A pan-tilt mount needs an upper deck that holds its pan servo and ties four posts together. The datum is the deck's centre, on its underside.

- Posts: M3 threads 9 mm deep on a 30 mm square, 5.5 mm across flats, below the deck.
- Servo: case 12.1 × 22.6 mm, long side along y, centred, shaft up at y = -5.5. Its tabs bear on the underside. They are 2.5 mm thick and 12.1 mm wide, with 2.2 mm holes at y = ±14.
- A second servo's lead comes down on the +x side. Its plug, 7.9 × 2.6 mm, must pass through.
- A turning head sweeps 10.6 mm above the datum.
- Vertical screwdrivers must reach screws on a 40 mm square below.
- Loads: 30 N down on the shaft, 5 N along x at 63.5 mm height, 0.147 N·m about the shaft.

Indoor use; 200 pieces a year.

The servo hangs from this plate, so the tab screws set the hardest load. The sideways push pries the tabs about their edge: 5 × 63.5 / 6.05 / 2 = 26 N a screw. M2 screws form their thread in 1.7 mm pilots through the 2.5 mm plate and grip 2.2 mm. That is short, so they are tightened to 0.04 N·m only.

PLA printed flat and solid puts the layers in the plane of the plate. The case has 0.25 mm of play a side in a 23.1 × 12.6 mm opening.

A 3 × 12 mm slot beside it passes the plug, and its upper edge is broken to spare the lead. The web between slot and opening is 3.4 mm.

The plate is 38.6 mm square. Its corners are cut by 2.5 mm, which leaves 2.8 mm from the centre of each screw on the 40 mm square below to the plate and lets a slim driver past. Each side also has a shallow recess.

The part in build123d (millimetres):

```python
"""Top plate."""

from build123d import *

M3_CLEAR = 3.4
M2_PILOT = 1.7
PLAY = 0.25  # a side, round a servo in its pocket
BED_EDGE = 0.3  # chamfer of edges on the print bed, and of small mouths
SERVO_L = 22.6
SERVO_W = 12.1
TAB_PITCH = 28
GRID = 10
PLATE_T = 2.5
CORNER = 2.5
POST_PITCH = 3 * GRID
DECK_W, DECK_RECESS, DECK_RECESS_L = 38.6, 3, 12
SLOT_X, SLOT_W, SLOT_L, SLOT_CORNER = 11.2, 3, 12, 0.6
POCKET_L, POCKET_W = SERVO_L + 2 * PLAY, SERVO_W + 2 * PLAY
ON = (Align.CENTER, Align.CENTER, Align.MIN)
DECK_PILOTS = [((0, way * TAB_PITCH / 2, 0), (0, 0, 1), M2_PILOT, PLATE_T) for way in (1, -1)]


def facing(at, way):
    """A place whose z axis points that way."""
    return Location(Plane(origin=at, z_dir=way))


def cut_corners(length, width, corner):
    """Outline of a rectangle with its corners cut at 45 degrees."""
    x, y = length / 2, width / 2
    half = [(x, corner - y), (x, y - corner), (x - corner, y), (corner - x, y)]
    return half + [(-u, -v) for u, v in half]


def pilot_holes(pilots):
    """The room of pilot holes, each with its lead-in."""
    with BuildPart() as holes:
        for at, way, d, depth in pilots:
            with Locations(facing(at, way)):
                Cylinder(d / 2, depth, align=ON)
                Cone(d / 2 + BED_EDGE, d / 2, BED_EDGE, align=ON)
    return holes.part


edge, half = DECK_W / 2, DECK_RECESS_L / 2
recess = [(edge, half + DECK_RECESS), (edge - DECK_RECESS, half), (edge - DECK_RECESS, -half), (edge, -half - DECK_RECESS)]
with BuildPart() as plate:
    with BuildSketch():
        Polygon(*cut_corners(DECK_W, DECK_W, CORNER))
        with PolarLocations(0, 4):
            Polygon(*recess, align=None, mode=Mode.SUBTRACT)
        Rectangle(POCKET_W, POCKET_L, mode=Mode.SUBTRACT)
        with Locations((SLOT_X, 0)):
            RectangleRounded(SLOT_W, SLOT_L, SLOT_CORNER, mode=Mode.SUBTRACT)
    extrude(amount=PLATE_T)
    # The slot's upper edge is broken for the lead
    chamfer(plate.faces().sort_by(Axis.Z)[-1].inner_wires().sort_by(Axis.X)[-1].edges(), BED_EDGE)
    chamfer(plate.edges().group_by(Axis.Z)[0], BED_EDGE)
    with GridLocations(POST_PITCH, POST_PITCH, 2, 2):
        Hole(M3_CLEAR / 2)
    add(pilot_holes(DECK_PILOTS), mode=Mode.SUBTRACT)

result = plate.part
```
